Grit and loose wires must be kept out of the top of a model car's open gear pair. Take as datum the spur's axis where it meets the rear face of the motor mount. The spur, 44.3 mm in diameter, runs from 0.5 to 7.5 mm behind that face, and a 36 mm clutch disc from 8.5 to 11 mm, with a 10 mm hub beyond it. The 12.5 mm motor pinion turns 26.8 mm to the right, level with the spur. The mount's flat top is 24 mm above the axis and has a hole for a 3 mm thread-forming screw 3.75 mm ahead of the face. From 7 mm left of the axis the top falls at 45 degrees to the mount's left side, 22 mm out. The mount, with this part on it, moves 1 mm either way sideways to set the mesh. The tub shields the lower half. Its right wall slants past the gears: 14 mm behind the face it is 36.4 mm from the axis, and further out ahead of that. Twelve a year.

The hood carries no load, so it is a thin shell, about 1.5 mm all round, sintered in PA12 and held by a single screw.

It covers both gears from 5 mm above the axis upward and reaches 14 mm behind the mount. Inside, the spur has 2.2 mm above it, 1.8 mm under the tab's root, and 2.4 mm at its side. As the hood shifts with the mount by up to 1 mm, at least 1.4 mm remains there. The clutch disc has 1.4 mm behind it. Outside, a square right rear corner would have only 0.9 mm sideways to the tub's wall, and at full shift to the right it would foul by 0.1 mm. A 1 mm chamfer, which runs on up into the rounded top corner, leaves 0.5 mm.

A 13 mm round notch in the lower edge of the rear wall clears the 10 mm hub by 1.5 mm. The top corners are rounded to 20 and 14 mm to follow the gears. A tab 9 mm wide and 2 mm thick lies on the mount's top with a 3.2 mm hole, and the open front edge stops 0.2 mm short of the mount so that the hood drops past its rear face. Over the mount's sloping left shoulder, though, such an edge would leave a gap up to 4.4 mm wide in front of the spur's teeth, which would let in grit and thin wires. There the shell reaches 2 mm past the mount's rear face, from 8 mm above the axis upward, and ends in a 1.5 mm web that stops 0.5 mm from the shoulder and stands 1 mm in front of the teeth, so it clears them however the mount is set. This extension starts 2 mm above the tub's battery post; below it a slit about 2 mm wide and 3 mm high stays open beside the mount, at the hood's open foot.

The part in CadQuery (millimetres):

```python
"""Gear hood. x forward, y to the left, z up; the brief's datum lies at (-111, 0, 51)."""

import cadquery as cq

TYRE_D = 102
AXLE_Z = TYRE_D / 2
CLEAR = 3.2
MOUNT_X = (-111, -103.5)
MOUNT_TOP = 75
WEB_X = (MOUNT_X[0] + 0.5, MOUNT_X[0] + 2)  # closes the front over the mount's left shoulder
FRONT_X = MOUNT_X[0] - 0.2

hood = (
    cq.Workplane("YZ", origin=(-125, 0, 0))
    .moveTo(-35.5, 56)
    .lineTo(25.5, 56)
    .lineTo(25.5, 57)
    .tangentArcPoint((5.5, 77), relative=False)
    .lineTo(-21.5, 77)
    .tangentArcPoint((-35.5, 63), relative=False)
    .close()
    .extrude(FRONT_X + 125)
)

# reaches over the shoulder
shoulder = (
    cq.Workplane("YZ", origin=(FRONT_X, 0, 0))
    .moveTo(4, 56)
    .lineTo(25.5, 56)
    .lineTo(25.5, 57)
    .tangentArcPoint((5.5, 77), relative=False)
    .lineTo(4, 77)
    .close()
    .extrude(WEB_X[1] - FRONT_X)
)

# clears the tub's battery post
post = cq.Workplane("XY", origin=(FRONT_X, 3, 55)).box(WEB_X[1] - FRONT_X, 23, 4, centered=False)

cavity = (
    cq.Workplane("YZ", origin=(-123.4, 0, 0))
    .moveTo(-34, 55)
    .lineTo(24, 55)
    .lineTo(24, 56.4)
    .tangentArcPoint((5, 75.4), relative=False)
    .lineTo(-21, 75.4)
    .tangentArcPoint((-34, 62.4), relative=False)
    .close()
    .extrude(WEB_X[0] + 123.4)
)

# the mount's outline and 0.5 around it
mount = (
    cq.Workplane("YZ", origin=(WEB_X[0], 0, 0))
    .polyline([(3, 50), (22.5, 50), (22.5, 60.2), (7.2, 75.5), (3, 75.5)])
    .close()
    .extrude(WEB_X[1] - WEB_X[0])
    .edges(cq.selectors.NearestToPointSelector((sum(WEB_X) / 2, 22.5, 60.2)))
    .fillet(10.5)
    .edges(cq.selectors.NearestToPointSelector((sum(WEB_X) / 2, 7.2, 75.5)))
    .fillet(3.5)
)

# 1 mm chamfer beside the tub's wall
wall_chamfer = (
    cq.Workplane("XY", origin=(0, 0, 55))
    .polyline([(-126, -36.5), (-123, -36.5), (-126, -33.5)])
    .close()
    .extrude(23)
)

axle_bore = cq.Workplane("YZ", origin=(-126, 0, AXLE_Z)).circle(13 / 2).extrude(4)

tab = (
    cq.Workplane("XY", origin=(MOUNT_X[0] - 2, 0, MOUNT_TOP))
    .box(MOUNT_X[1] - MOUNT_X[0] + 2, 9, 2, centered=(False, True, False))
    .edges("|Z")
    .fillet(1)
)
screw_bore = cq.Workplane("XY", origin=(sum(MOUNT_X) / 2, 0, MOUNT_TOP)).circle(CLEAR / 2).extrude(5)

result = (
    hood.union(shoulder)
    .cut(post)
    .cut(cavity)
    .cut(mount)
    .cut(wall_chamfer)
    .cut(axle_bore)
    .union(tab)
    .cut(screw_bore)
)
```
